An exoskeleton's right sole has a rigid plate that ends 112 mm ahead of the ankle, and a soft rubber tread that runs on to 194 mm. Something must join the two so that the toe bends with the wearer's foot at each step but never folds under. Three M4 threads stand ready in the plate, 100 mm ahead of the ankle and 38 mm apart, for wafer-head screws. The tread's toe curves up by 12° from 135 mm, at a radius of 80 mm. Plate and tread will be recessed to suit the part, so that the boot stands on a level face. It meets water, grit and many thousands of bends.

What is wanted is a flat spring, soft enough for the toe and with no corrosion. I use 1 mm polycarbonate sheet, die cut to the sole's outline and set 7 mm inside the tread's edge.

The thickness follows from the bending. Bent to the toe's 80 mm radius, the surface strains by 0.5 / 80 = 0.6 %, even at rest. Each step bends the leaf more sharply, just ahead of the plate: at a radius of 50 mm, say, it strains by 0.5 / 50 = 1 %. Polycarbonate yields at about 6 % and takes both elastically, but 1 % at every step may crack it in time. Sheet of twice the thickness would strain twice as much and be eight times as stiff. So the leaf is cut flat and takes the toe's rise as it is bonded down.

It laps almost 24 mm onto the plate, with the three screws in the middle of the lap. The bending line at the plate's edge is thus bridged by unbroken sheet, 12 mm from the nearest hole centre. The holes are 4.5 mm, which gives the M4 screws some play while the bond is positioned. How many steps it lasts has to be tested, with the toe bent as far as a walking foot bends it.

CAD program (build123d, mm):

```python
"""Right toe leaf."""

import math
from build123d import *

RIGHT = -1
SOLE_RIM = 7
POCKET_PLAY = 0.3
PLATE_FRONT = 112
FOOT_IN = 62  # from the leg to the middle of the shoe
SOLE = [(-76, -FOOT_IN, 46), (5, -412, -300), (108, -56, 70), (155, -70, 39), (120, -56, 56), (74, 38, -40), (23, 5, 18), (-23, 5, 18), (-81, 27, -40)]
TOE_AT = 135
TOE_SPRING = 12
TOE_R = 80
LEAF_T = 1
LEAF_LAP = 24
LEAF_SCREWS = [(PLATE_FRONT - LEAF_LAP / 2, k * 38 - FOOT_IN) for k in (-1, 0, 1)]


def contour(*circles):
    """A face whose edge runs anticlockwise round circles (x, y, r) as a belt runs round pulleys; r is 0 at a corner and negative in a hollow."""
    runs, edges = [], []
    for (x0, y0, r0), (x1, y1, r1) in zip(circles, circles[1:] + circles[:1]):
        way = math.atan2(y1 - y0, x1 - x0) - math.asin(round((r1 - r0) / math.hypot(x1 - x0, y1 - y0), 12))
        right = Vector(math.sin(way), -math.cos(way))
        runs.append((Vector(x0, y0) + right * r0, Vector(x1, y1) + right * r1, Vector(math.cos(way), math.sin(way))))
    for (a, b, ahead), (c, *_) in zip(runs, runs[1:] + runs[:1]):
        if (b - a).length > 1e-4:
            edges.append(Edge.make_line(a, b))
        if (c - b).length > 1e-4:
            edges.append(Edge.make_tangent_arc(b, ahead, c))
    return Face(Wire(edges))


def across(flat, line):
    """Where a line (the Y axis of a location) crosses a flat."""
    return sorted((flat & line * Edge.make_line((0, -500), (0, 500))).edges(), key=lambda e: e.center().Y)


def fold(x, slant, angle, radius, share=1):
    """How a bend, or a share of it, moves the flat beyond it; a positive angle folds up."""
    line, arc, up = Location((x, 0, 0), (0, 0, slant)), radius * math.radians(abs(angle)), math.copysign(radius, angle)
    return line * Pos(-arc / 2, 0, up) * Rot(0, -angle * share, 0) * Pos(arc / 2 - share * arc, 0, -up) * line.inverse()


def laid(bends, x):
    """Where the part of a flat at x comes to lie, when the part at 0 stays."""
    place = Location()
    for bend in [b for b in bends if x < b[0] < 0][::-1]:
        place = place * fold(*bend).inverse()
    for bend in [b for b in bends if 0 < b[0] < x]:
        place = place * fold(*bend)
    return place


def rolled(flat, t, bends, e=0):
    """The solids of a flat of thickness t about z = e, bent along X with the sheet at z = 0."""
    rest, place, solids, low, high = flat, laid(bends, -math.inf), [], Vector(0, 0, e - t / 2), Vector(0, 0, e + t / 2)
    for x, slant, angle, radius in bends:
        arc = radius * math.radians(abs(angle))
        steps = max(4, math.ceil(abs(angle) / 12), math.ceil(arc / 8))
        lines = [Location((x, 0, 0), (0, 0, slant)) * Pos((k / steps - 0.5) * arc, 0, 0) for k in range(steps + 1)]
        ends = [[sorted((e @ 0, e @ 1), key=lambda v: v.Y) for e in across(flat, line)] for line in lines]
        for arm in zip(*ends):
            solids.append(Solid.make_loft([place * fold(x, slant, angle, radius, k / steps) * Wire.make_polygon([a + low, b + low, b + high, a + high]) for k, (a, b) in enumerate(arm)]))
        if before := rest & lines[0] * Pos(-1000, 0) * Face.make_rect(2000, 2000):
            solids += [place * Pos(low) * Solid.extrude(face, high - low) for face in before.faces()]
        rest, place = rest & lines[-1] * Pos(1000, 0) * Face.make_rect(2000, 2000), place * fold(x, slant, angle, radius)
    return solids + [place * Pos(low) * Solid.extrude(face, high - low) for face in rest.faces()]


def soft(flat, t, bends=(), e=0):
    with BuildPart() as piece:
        add(rolled(flat, t, bends, e))
    return piece.part


def sole_flat(side, inset, start=-200, end=200):
    """The sole's plan between two places: x forward from the ankle, y to the wearer's left."""
    with BuildSketch() as flat:
        add(contour(*[(x, y, r - inset) for x, y, r in SOLE]))
        with Locations(((start + end) / 2, 0)):
            Rectangle(end - start, 400, mode=Mode.INTERSECT)
        if side == RIGHT:
            mirror(about=Plane.XZ, mode=Mode.REPLACE)
    return flat.sketch


def on_sole(side, points):
    return [(x, side * y) for x, y in points]


def toe_leaf(side):
    """A springy sheet that is screwed to the plate and bonded on the tread's toe: it bridges the line where the sole flexes, and keeps the toe from folding under."""
    radius = TOE_R + LEAF_T / 2
    flat = pierced(sole_flat(side, SOLE_RIM, PLATE_FRONT - LEAF_LAP + POCKET_PLAY), on_sole(side, LEAF_SCREWS), 4.5)
    return flat, LEAF_T, [(TOE_AT + radius * math.radians(TOE_SPRING) / 2, 0, TOE_SPRING, radius)]


def pierced(face, points, d):
    with BuildSketch() as flat:
        add(face)
        with Locations(*points):
            Circle(d / 2, mode=Mode.SUBTRACT)
    return flat.sketch


result = soft(*toe_leaf(RIGHT))
```
